This part closes the motor-side terminals of a three-pole contactor, 400 V, 6 kV impulse, against fingers.
- Datum: middle of the mounting face, y toward the wires, z outward.
- Terminals: x -14, 0 and 14, y 30, plate tops at z 46.5. Each takes two wires up to 4 mm² from the end.
- Screws: heads 6.2 across. Their washers, 8.9 wide, rise to z 51.7 and must not come out.
- Neighbouring live plates are 3 mm apart; 5.5 mm through air is needed. The housing has slots 1.6 wide at x ±7 for a wall; from y 32.5 outward they are 5 wide.
- Housing: side walls at x ±21.15; front wall z 59.5 to 61, ending at y 25.3, with windows at x ±14, y 13.3 to 15.4.
- Base: dovetail groove at y 35.25, 14.2 wide at its mouth, from z 32.
- An overload relay's two flat hooks enter at x -11 and 17, between z 38 and 43.5.

Live plates 3 mm apart need a longer path, so a 1.2 mm baffle enters the housing's slot on each side of the middle pole. It stands on a grooved pillar, and lengthens the path over the surface as well. The groove itself, 1.4 mm wide, adds nothing to that path at pollution degree 3, usual for contactors, where one under 1.5 mm counts as bridged; to count, it must be made 1.6 mm wide.

PA6-GF30 V0 is moulded with one slide for the wire entries. Each entry is 9.8 mm wide, with a 2.4 mm tongue that hangs to 1.2 mm above the plate. That leaves two openings, 3.7 mm wide, one for each wire, and stops a finger.

The driver wells have a 6.7 mm bore that narrows to 6.5 mm, which the screw head passes but the washer does not. They end at z 52, just above the raised washer.

A dovetail tab holds the rear edge. Two arms, 3.4 x 1.1 mm, snap 0.5 mm into the windows; over 10.1 mm that is 1.5 x 1.1 x 0.5 / 10.1² = 0.8% strain, low enough for the glass-filled grade. Two 1.2 mm slits admit the relay's hooks.

The model, in CadQuery:

```python
"""Lower shroud."""

import cadquery as cq

WALL = 1.5
THIN = 1.2
DRAFT = 0.5
PLAY, FIT, BARB = 0.25, 0.1, 0.5
WIDTH, HEIGHT, OVER_EARS = 45, 70.5, 77
END = HEIGHT / 2
FLANGE_Z = 32
STEP_Z = 35.6
SEAM_Z = 41
BODY_Z = 61
CROWN_R, BULGE = 170, 1.5  # the front is bowed across the width
TAB_W = 14
THREAD_L = 5.2
DRIVER_D = 6.7
COLLAR_H = 1.1
CLAMP_H = THREAD_L + 0.3  # the screw runs out of its thread before the washer meets the finger guard
GUARD_W, GUARD_GAP = 2.4, 1.2  # a tongue before each screw parts the entry into two that no finger enters
POLES, MAIN_Y, MAIN_Z = (-14, 0, 14), 30, 46.5
BARRIER_X = POLES[2] / 2
MAIN_T = 1.2
MAIN_STOP = 25.3
ROOF_Z, ROOF_Y, SEAT_Z = BODY_Z - WALL, MAIN_STOP, MAIN_Z - MAIN_T
COLLAR_Z = SEAT_Z - COLLAR_H - FIT
FLOOR_Z = COLLAR_Z - WALL
CHAMBER = 9.4
SLOT_W = 1.4
PILLAR_W = 4.4
PILLAR_Y = 32.7
BAFFLE_Y = 29.7
SHROUD_W, ENTRY_W, ENTRY_H, LEAD_IN, RELAY_SLITS = 42.2, 9.8, 3.5, 0.3, (-11, 17)
SHROUD_GROOVE = ((BARRIER_X - SLOT_W / 2, BARRIER_X + SLOT_W / 2), (END - WALL, END), (SEAM_Z + 1.5, ROOF_Z + 0.5))
CLIP_X = 14
CLIP_W = 3.4
CLIP_T = 1.1
SHROUD_CLIP = 10
FRONT = (0, 0, 1)
BACK = (0, 0, -1)
DOWN = (0, -1, 0)


def span(size, middle=0):
    return size if isinstance(size, tuple) else (middle - size / 2, middle + size / 2)


def pad(x, y, z, way=FRONT, draft=DRAFT):
    """A rectangular boss that narrows along `way`."""
    low, high = (cq.Vector(*corner) for corner in zip(span(x), span(y), span(z)))
    size, along = high - low, cq.Vector(*way)
    depth = abs(size.dot(along))
    plane = cq.Plane((low + high - along * depth) * 0.5, (1, 0, 0), along)
    return cq.Workplane(plane).rect(size.x, abs(size.dot(plane.yDir))).extrude(depth, taper=draft)


def bow(z):
    """The cylinder that trims to the bowed front whose crest is at z."""
    return cq.Workplane("XZ", origin=(0, OVER_EARS / 2, z - CROWN_R)).circle(CROWN_R).extrude(OVER_EARS)


def driver_wells(body, xs, y, z, outside):
    """Tubes that guide the screwdriver and stop the clamp washers."""
    plane = cq.Plane((0, y, z[1]), (1, 0, 0), BACK)
    centres = [(x, 0) for x in xs]
    tubes = cq.Workplane(plane).pushPoints(centres).circle(outside / 2).extrude(z[1] - z[0], taper=DRAFT)
    holes = cq.Workplane(plane).pushPoints(centres).circle(DRIVER_D / 2).extrude(z[1] - z[0] + FIT, taper=DRAFT)
    return body.union(tubes).cut(holes)


def entry(x, width, y, z, height, way):
    """A wire entry over a terminal plate at z, with the tongue that keeps fingers out."""
    opening = pad(span(GUARD_W + 1, x), y, (z - FIT, z + GUARD_GAP), way)
    for s in (1, -1):
        opening = opening.union(
            pad(span((width - GUARD_W) / 2, x + s * (width + GUARD_W) / 4), y, (z - FIT, z + height), way)
        )
    return opening


def clips(y, z, length):
    """Two snap arms that run in from y under a wall at z."""
    catch = y - length
    return (
        cq.Workplane("YZ", origin=(CLIP_X - CLIP_W / 2, 0, 0))
        .polyline([
            (y + 2.3, z - CLIP_T), (y + 2.3, z + 1), (y + FIT, z + 1), (y + FIT, z), (catch, z), (catch, z + BARB),
            (catch - 0.4, z + BARB), (catch - 1.8, z - 0.3), (catch - 1.8, z - CLIP_T),
        ])
        .close()
        .extrude(CLIP_W)
        .mirror("YZ", union=True)
    )


def dovetail(z, play):
    """The tab by which a shroud keys into the base."""
    x, inner = TAB_W / 2 + play, END - THIN - play
    return (
        cq.Workplane("XY", origin=(0, 0, z[0]))
        .polyline([(-x - 0.7, inner), (x + 0.7, inner), (x, END), (-x, END)])
        .close()
        .extrude(z[1] - z[0])
    )


def shroud():
    """The shroud without the slits for the overload relay."""
    front = BODY_Z + BULGE
    room = pad(WIDTH, (0, END - THIN), (STEP_Z + PLAY, front)).intersect(bow(front - 1.85))
    body = (
        pad(SHROUD_W, (ROOF_Y - FIT, END), (STEP_Z + PLAY, front + 1))
        .cut(room)
        .union(dovetail((FLANGE_Z, STEP_Z + PLAY), 0))
        .union(clips(ROOF_Y, ROOF_Z, SHROUD_CLIP))
    )
    body = driver_wells(body, POLES, MAIN_Y, (MAIN_Z + CLAMP_H, front + 1), CHAMBER - 0.6)
    # between the poles a grooved pillar carries a baffle that lengthens the creepage path
    for x in (-BARRIER_X, BARRIER_X):
        body = body.union(pad(span(PILLAR_W, x), (PILLAR_Y, END - 0.8), (SEAM_Z, front), BACK))
        body = body.union(pad(span(THIN, x), (BAFFLE_Y, PILLAR_Y + 0.5), (FLOOR_Z + 0.3, front), BACK))
    body = body.intersect(bow(front))
    for x in POLES:  # wire entries with their lead-ins
        body = (
            body.cut(entry(x, ENTRY_W, (END - 1.45, END), MAIN_Z, ENTRY_H, DOWN))
            .cut(pad(span(ENTRY_W + 1.2, x), (END - LEAD_IN, END), (MAIN_Z - 0.6, MAIN_Z + ENTRY_H + 0.5), DOWN, draft=30))
            .cut(pad(span(8, x), (END - LEAD_IN, END), (MAIN_Z + 3, MAIN_Z + 8), DOWN, draft=30))
        )
    return body.cut(pad(*SHROUD_GROOVE, draft=0).mirror("YZ", union=True))


part = shroud()
for x in RELAY_SLITS:  # slits for the hooks of an overload relay
    part = part.cut(pad(span(THIN, x), (END - WALL, END), (STEP_Z + 2, MAIN_Z - 2.5), draft=0))

result = part
```
